- Closes the lower end of a hinge in a swinging arm: it supports the pin's end in the fork's ear and clamps the bearings' inner rings.
- Datum: outer face of the lower bearing; distances outward are positive.
- Bearing: 12 mm bore, inner ring 14.9 mm outside.
- Hinge pin: 12 mm, ends at -3 mm, tapped M5 in its end.
- Ear: aluminium, from 0.7 to 5.4 mm, bored 14 mm, with a 90° countersink 16 mm wide at its outer face. A cover lies flat on that face.
- Side load 1.1 kN, for an instant 2.5 kN.
- Must come out for service. 1,600 a year, two to a product.

Everything depends on the cap pressing on the bearing and on nothing else. Its 11.99 mm spigot is 2.5 mm long, so 0.5 mm stays free before the hinge pin. The pin's own head rests in the upper ear, and each of the two bearings between pin and cap may be 0.12 mm narrow. Together that is 0.24 mm, so a head on the cap that stood 0.1 mm off the ear's countersink could land there with the rings still 0.14 mm loose. The cap therefore has no head: its 13.99 mm body runs straight to the top, which clears the ear's countersink and leaves 1.3 mm of wall round the screw's. With the narrowest bearings 0.26 mm still stays free before the hinge pin, so an M5 screw always puts all its pull through the 14 mm shoulder into the inner ring. The pin is pressed into the upper ear, so the arm needs no head on the cap to hang by.

The 13.99 mm body slides into the ear, but its top lies below the ear's face, so with a plain hole there would be nothing to draw it by for service. Its 5.3 mm hole is therefore tapped M6 × 0.75, which still lets the M5 screw through and takes a longer screw to pull by. The body passes the side load to about 3.7 mm of straight bore: 1.1 kN / (14 × 3.7 mm) is 21 MPa, and the blow gives 48 MPa.

The cover leaves no height for a screw head, so the hole is countersunk to 11.4 mm and the cap's top ends 0.1 mm below the ear's face. I turn it from tempered 420 stainless, with spigot, shoulder and hole in one chucking so that they run true to each other.

CAD program (FreeCAD, mm):

```python
"""Knuckle cap. Z points outward, which is down in use; the brief's datum, the bearing's outer face, lies at z = 11.8."""

import FreeCAD as App
import Part
from FreeCAD import Vector

SWING_BEARING = (12, 21, 7, 14.9)  # 3801 without a cage: two rows of 20 balls of 2.38 bear 3.1 kN at rest
SLIP = 0.01
CHAMFER = 0.4
PULL_HOLE = 5.3  # tapped M6 x 0.75 to pull the cap by; the M5 screw passes through
SWING_FACE = 11.8
KNUCKLE_D, KNUCKLE_SPIGOT_L = 14, 2.5  # the cap has no head, so it lands on nothing but the inner ring
SHELL_WALL = 1.8
SINK_D = 11.4
BLOCK_H = 19
BLOCK_CORE_H = BLOCK_H - SHELL_WALL


def turned(profile):
    """A round piece about Z from its (radius, z) outline."""
    points = [Vector(r, 0, z) for r, z in profile]
    face = Part.Face(Part.makePolygon(points + points[:1]))
    return face.revolve(Vector(0, 0, 0), Vector(0, 0, 1), 360)


def stepped(steps, ends=(CHAMFER, CHAMFER)):
    """The outside of a shaft as (radius, z), from (diameter, from, to) steps, with chamfered ends."""
    points = [(d / 2, z) for d, z0, z1 in steps for z in (z0, z1)]
    (r0, z0), (r1, z1) = points[0], points[-1]
    return [(r0 - ends[0], z0), (r0, z0 + ends[0]), *points[1:-1], (r1, z1 - ends[1]), (r1 - ends[1], z1)]


def shaft(outside, bore=0):
    return turned([(bore / 2, outside[0][1]), *outside, (bore / 2, outside[-1][1])])


JOURNAL_D = SWING_BEARING[0] - SLIP
KNUCKLE_TOP = BLOCK_CORE_H - 0.1


def knuckle(start, d):
    """A journal from z = start, a shoulder for the inner ring, and a body that runs straight to the top."""
    return [*stepped([(JOURNAL_D, start, SWING_FACE)], (CHAMFER, 0))[:-1], (d / 2 - 0.2, SWING_FACE), (d / 2, SWING_FACE + 0.2), (d / 2, KNUCKLE_TOP)]


KNUCKLE_CAP = knuckle(SWING_FACE - KNUCKLE_SPIGOT_L, KNUCKLE_D - SLIP)

cap = shaft(KNUCKLE_CAP)
cap = cap.cut(Part.makeCylinder(PULL_HOLE / 2, KNUCKLE_TOP))  # M6 x 0.75
cap = cap.cut(Part.makeCone(SINK_D / 2, 0, SINK_D / 2, Vector(0, 0, KNUCKLE_TOP), Vector(0, 0, -1)))

result = cap
Part.show(result)
```
